Each side of a robot's wrist has a gear room, full of fluid grease, that this piece closes against weld spatter and wash water to IP65; 3,000 are needed a year. The room's rim follows an arc of R100 round the swing axis and one of R87 round a point 190 mm behind it, joined by tangents, with 14 M5 threads: five at 45° steps on R91.5 round the front arc, five on R78.5 round the rear one, and four at x = -63.3, y = ±87.2 and x = -126.7, y = ±82.8. Above the joint face, gear teeth stand up to 10.5 mm and shaft ends to 14.5 mm, the largest gear being Ø142 at x = -103, and grease has to be filled in from outside.

At 3,000 a year a die pays, and A380 fills a 4 mm wall well. The outline is the rim's own.

The side rises 13 mm with 3° of draft, then slopes in at 18° to a flat top at 24 mm, with rounded edges that let water and spatter run off. Inside that leaves 20 mm of height, 5.5 over the shaft ends.

The 14 screws sit in recesses cast down to 8 mm above the joint, so that short M5 screws do and their heads are out of the way. The bosses round the recesses stay nearly 4 mm clear of the large gear's teeth.

Sealing needs a flat joint. It is cast with 1.2 mm to spare and milled, which takes the gate off as well; a paper gasket goes under it. A thickened spot with an M10x1 thread, 28 mm behind the swing axis, takes the filler plug.

The part in CadQuery (millimetres):

```python
"""Wrist cover."""

import math
import cadquery as cq


def polar(r, angle, about=(0, 0)):
    return about[0] + r * math.cos(math.radians(angle)), about[1] + r * math.sin(math.radians(angle))


def pitch_r(count):
    return MODULE * count / 2


DIE_STOCK = 1.2
PORT_D = 10  # oil and pressure ports: DIN 3852, M10x1
CLEAR = {3: 3.4, 4: 4.5, 5: 5.5, 6: 6.6, 8: 9, 10: 11, 12: 13.5, 16: 17.5, 20: 22, 24: 26}
MODULE = 2
SPUR_PINION, SPUR_IDLER, SPUR_WHEEL = 18, 69, 34  # teeth
IDLER_X = -pitch_r(SPUR_WHEEL) - pitch_r(SPUR_IDLER)
CROSS_X = IDLER_X - pitch_r(SPUR_IDLER) - pitch_r(SPUR_PINION)
CHEEK_FRONT_R = 100
CHEEK_REAR_R = 87
COVER_SPOTS = [polar(CHEEK_FRONT_R - 8.5, a) for a in range(-90, 91, 45)] + [polar(CHEEK_REAR_R - 8.5, a, (CROSS_X, 0)) for a in range(90, 271, 45)] + [
    (CROSS_X * k / 3, side * (CHEEK_FRONT_R - 8.5 - (CHEEK_FRONT_R - CHEEK_REAR_R) * k / 3)) for k in (1, 2) for side in (1, -1)]
COVER_HEIGHT, COVER_SHOULDER, COVER_SLOPE = 24, 13, 18
COVER_GRIP = 8
COVER_WALL = 4
COVER_RECESS = 17
PLUG_SPOTS = [(-28, 0)]
PLUG_FACE = COVER_HEIGHT - 3
PLUG_DEPTH = 7


def discs(d, z0, z1, spots, taper):
    """Round bosses or holes from z0 down to z1; they narrow toward z1."""
    height = z0 - z1
    cone = cq.Solid.makeCone(
        d / 2 - height * math.tan(math.radians(taper)), d / 2, height, cq.Vector(0, 0, z1), cq.Vector(0, 0, 1))
    return cq.Workplane("XY").pushPoints(spots).eachpoint(lambda loc: cone.moved(loc))


def cheek(inset, z):
    """The outline of the gear room's rim and of the cover, moved in by inset."""
    big, small = CHEEK_FRONT_R - inset, CHEEK_REAR_R - inset
    touch = 90 + math.degrees(math.asin((big - small) / -CROSS_X))
    return (
        cq.Workplane("XY", origin=(0, 0, z))
        .moveTo(*polar(big, -touch))
        .threePointArc((big, 0), polar(big, touch))
        .lineTo(*polar(small, touch, (CROSS_X, 0)))
        .threePointArc((CROSS_X - small, 0), polar(small, -touch, (CROSS_X, 0)))
        .close()
    )


def cover_dome(skin):
    """The cover's crowned outside, or what lies a skin's thickness under it, and a quarter more at the side."""
    shoulder = COVER_SHOULDER - 0.65 * skin
    return (
        cheek(1.25 * skin, -DIE_STOCK)
        .extrude(shoulder + DIE_STOCK, taper=3)
        .faces(">Z").wires().toPending()
        .extrude(COVER_HEIGHT - COVER_SHOULDER - 0.35 * skin, taper=90 - COVER_SLOPE)
        .edges().filter(lambda e: abs(e.Center().z - shoulder) < 0.01)
        .fillet(10 - skin)
        .faces(">Z").edges()
        .fillet(100)
    )


def cover_casting():
    hollow = (
        cover_dome(COVER_WALL)
        .cut(discs(COVER_RECESS + 7, COVER_HEIGHT, -DIE_STOCK, COVER_SPOTS, 3))
        .cut(discs(40, COVER_HEIGHT - COVER_WALL, PLUG_FACE - PLUG_DEPTH, PLUG_SPOTS, 55))
    )
    return (
        cover_dome(0)
        .cut(hollow)
        .cut(discs(COVER_RECESS + 1, COVER_HEIGHT, COVER_GRIP, COVER_SPOTS, 2))
        .cut(discs(28, COVER_HEIGHT, PLUG_FACE, PLUG_SPOTS, 10))
    )


cover_holes = cq.Workplane("XY").pushPoints(COVER_SPOTS).circle(CLEAR[5] / 2).extrude(COVER_GRIP)
plug_hole = (
    cq.Workplane("XY", origin=(0, 0, PLUG_FACE - PLUG_DEPTH))
    .pushPoints(PLUG_SPOTS)
    .circle(PORT_D / 2)
    .extrude(PLUG_DEPTH)
)

result = (
    cover_casting()
    .cut(cheek(-5, -DIE_STOCK).extrude(DIE_STOCK))
    .cut(cover_holes)
    .cut(plug_hole)
)
```
